- Extends a robot's forearm and holds the wrist's roll reducer at its front end.
- Datum: the rear face, on the forearm's axis. It meets an iron housing with a 200 mm pilot bore 10 deep, twelve M12 threads on a 256 circle, and a 10 mm dowel on that circle, at the top.
- Front face 455 mm ahead. The reducer's flange is 270 across, with a 216 pilot and twelve M10 screws on a 246 circle; its body, 200 across, reaches 56 mm back, and a sleeve of 84 reaches 82.
- A 62 mm shaft turns along the axis.
- A hose bracket bolts on top, 178 mm ahead and 96 up: four M8 at ±30 × ±28 mm.
- A two-pin gauge sets the roll axis to zero. One pin enters the wrist's flange, the other a 6 mm hole, 8 deep, in this part's front rim: 440 mm ahead, level with the axis, on the right as one looks ahead.
- Peak loads: 12 kN·m bending at the rear, 4.2 kN·m twist.
- Mass here costs payload.
- 400 a year.

This piece hangs far out on the forearm, so I cast it in A356, at little more than a third of iron's density. Sand suits 400 a year, and one core forms the whole bore.

Between the flanges it is a tube of 172 mm with a 14 mm wall. Even with the full rear moment it sees 12 × 10⁶ / 254,000 = 47 MPa. Both ends swell on wide curves to flanges of 286 mm, which take the bolt circles. The bore opens toward the front for the reducer's body.

The rear spigot, 8 mm high, centres the tube in the housing. Its flange is 22 mm thick, faced on the far side as a flat seat for hardened washers, since bare screw heads would sink into aluminium. Ends and bracket pad are milled. A boss on top has an M12 thread for lifting.

The model, in CadQuery:

```python
"""Forearm tube."""

import math
import cadquery as cq

STOCK = 4  # machining allowance
DRAFT = math.tan(math.radians(1.5))
LEAD_IN = 0.8
EASY = 0.16  # comes off a large pilot: e8
THREAD_PITCH = {3: 0.5, 4: 0.7, 5: 0.8, 6: 1, 8: 1.25, 10: 1.5, 12: 1.75, 16: 2, 20: 2.5}
TAP_DRILL = {3: 2.5, 4: 3.3, 5: 4.2, 6: 5, 8: 6.8, 10: 8.5, 12: 10.2, 16: 14, 20: 17.5}
CLEARANCE = {3: 3.4, 4: 4.5, 5: 5.5, 6: 6.6, 8: 9, 10: 11, 12: 13.5, 16: 17.5, 20: 24}
ROLL_UNIT_PILOT, ROLL_UNIT_CIRCLE, ROLL_UNIT_SCREWS, ROLL_UNIT_SCREW = 216, 246, 12, 10
FOREARM_WALL = 14
TUBE_R, TUBE_LENGTH, TUBE_FLANGE_R, TUBE_FLANGE, TUBE_CIRCLE, TUBE_SPIGOT = 86, 455, 143, 22, 256, 200
BOOM_PAD, BOOM_PAD_UP = -178, 96  # on the extension tube
LIFTING_BOSS, LIFTING_BOSS_UP = -280, 104
WASHER = (13, 24, 2.5)  # ISO 7089 M12, 300 HV: under the heads that bear on aluminium
ROOT = 74  # the pad and the boss start inside the tube's wall


def polar(radius, degrees):
    return radius * math.cos(math.radians(degrees)), radius * math.sin(math.radians(degrees))


def ring(circle, count, start=0):
    """Evenly spaced points on a bolt circle."""
    return [polar(circle / 2, start + 360 * k / count) for k in range(count)]


def outline(corners):
    """A polygon whose corners (x, y) or (x, y, radius) are rounded."""
    points = [cq.Vector(corner[0], corner[1], 0) for corner in corners]
    sketch = cq.Sketch().face(cq.Wire.makePolygon(points, close=True))
    for x, y, radius in (corner for corner in corners if len(corner) > 2):
        sketch = sketch.reset().vertices(cq.selectors.NearestToPointSelector((x, y, 0))).fillet(radius)
    return sketch.reset()


def spun(corners):
    """A profile (radius, height) revolved about the Z axis."""
    return cq.Workplane("XZ").placeSketch(outline(corners)).revolve(360, (0, 0, 0), (0, 1, 0))


def holes(plane, points, hole):
    """Copies of a hole, sunk from the plane at each point."""
    return cq.Workplane(plane).pushPoints(points).eachpoint(lambda loc: hole.val().moved(loc), True)


def reamed(d, depth):
    """Dowel holes, H7; the drill runs a little further."""
    r, core = d / 2, d / 2 - 0.15
    return spun([(0, -depth - 1 - 0.36 * core), (core, -depth - 1), (core, -depth), (r, -depth), (r, 0), (0, 0)])


def jig_reamed(d, depth):
    """Pin holes, H7, reamed down to the point of a 118 degree drill."""
    return spun([(0, -depth - 0.29 * d), (d / 2, -depth), (d / 2, 0), (0, 0)])


def tapped(d, depth):
    """Coarse threads; the tap drill runs three pitches further."""
    core, drilled = TAP_DRILL[d] / 2, depth + 3 * THREAD_PITCH[d]
    return spun([(0, -drilled - 0.36 * core), (core, -drilled), (core, -depth), (d / 2, -depth), (d / 2, 0), (0, 0)])


TUBE_SCREWS, TUBE_DOWEL = ring(TUBE_CIRCLE, 12, 15), [(0, TUBE_CIRCLE / 2)]
BOOM_SCREWS = [(x, y) for x in (-30, 30) for y in (-28, 28)]

# The wall of the tube, as (x, radius)
spigot, pilot = (TUBE_SPIGOT - EASY) / 2, ROLL_UNIT_PILOT / 2
front, back, bore = pilot - STOCK, TUBE_SPIGOT / 2 - FOREARM_WALL, TUBE_R - FOREARM_WALL
wall = outline([
    # outside, from the reducer face to the spigot
    (-TUBE_LENGTH, TUBE_FLANGE_R), (-420, TUBE_FLANGE_R, 12), (-350, TUBE_R, 90), (-62, TUBE_R, 70),
    (-TUBE_FLANGE - 8, 112, 4), (-TUBE_FLANGE - 2, TUBE_FLANGE_R), (0, TUBE_FLANGE_R),
    (0, spigot), (8 - LEAD_IN, spigot), (8, spigot - LEAD_IN),
    # inside, back to the reducer pilot
    (8, back), (-20, back, 20), (-50, bore, 60), (-355, bore, 60), (-394, front, 10),
    (16 - TUBE_LENGTH, front), (16 - TUBE_LENGTH, pilot), (LEAD_IN - TUBE_LENGTH, pilot), (-TUBE_LENGTH, pilot + LEAD_IN),
])
tube = cq.Workplane("XY").placeSketch(wall).revolve(360, (0, 0, 0), (1, 0, 0))

# Boom pad, drafted both ways from the middle plane
half, middle = 42, 90 / 2 + 1
tip = middle - half * DRAFT
pad = outline([(middle, 0), (tip, half, 2), (-tip, half, 2), (-middle, 0), (-tip, -half, 2), (tip, -half, 2)])
tube = tube.union(cq.Workplane("XY", origin=(BOOM_PAD, 0, ROOT)).placeSketch(pad).extrude(BOOM_PAD_UP - ROOT))

# Lifting boss
boss = spun([(0, ROOT), (36, ROOT), (16, LIFTING_BOSS_UP, 3), (0, LIFTING_BOSS_UP)])
tube = tube.union(boss.translate((LIFTING_BOSS, 0, 0)))

# Screw seat: the far side of the flange, faced from its rim with a disc cutter
tube = tube.cut(
    cq.Workplane("YZ", origin=(-TUBE_FLANGE, 0, 0))
    .circle(TUBE_FLANGE_R + 2)
    .circle((TUBE_CIRCLE - WASHER[1] - 2) / 2)
    .extrude(-8)
)

# Flange screws and dowel
tube = tube.cut(cq.Workplane("YZ").pushPoints(TUBE_SCREWS).circle(CLEARANCE[12] / 2).extrude(-TUBE_FLANGE - 5))
tube = tube.cut(holes(cq.Plane.named("YZ"), TUBE_DOWEL, reamed(10, 14)))

# Reducer screws
reducer_face = cq.Plane(origin=(-TUBE_LENGTH, 0, 0), xDir=(0, -1, 0), normal=(-1, 0, 0))
case_ring = ring(ROLL_UNIT_CIRCLE, ROLL_UNIT_SCREWS, 180 / ROLL_UNIT_SCREWS)
tube = tube.cut(holes(reducer_face, case_ring, tapped(ROLL_UNIT_SCREW, 26)))

# Boom screws and lifting thread
boom_face = cq.Plane(origin=(BOOM_PAD, 0, BOOM_PAD_UP), xDir=(1, 0, 0), normal=(0, 0, 1))
tube = tube.cut(holes(boom_face, BOOM_SCREWS, tapped(8, 17)))
tube = tube.cut(tapped(12, 18).translate((LIFTING_BOSS, 0, LIFTING_BOSS_UP)))

# Mastering hole. One lies on each side of every axis. At the axis's zero the two stand parallel, and a two-pin gauge goes in.
mastering_face = cq.Plane(origin=(15 - TUBE_LENGTH, TUBE_FLANGE_R, 0), xDir=(1, 0, 0), normal=(0, 1, 0))
tube = tube.cut(holes(mastering_face, [(0, 0)], jig_reamed(6, 8)))

result = tube
```
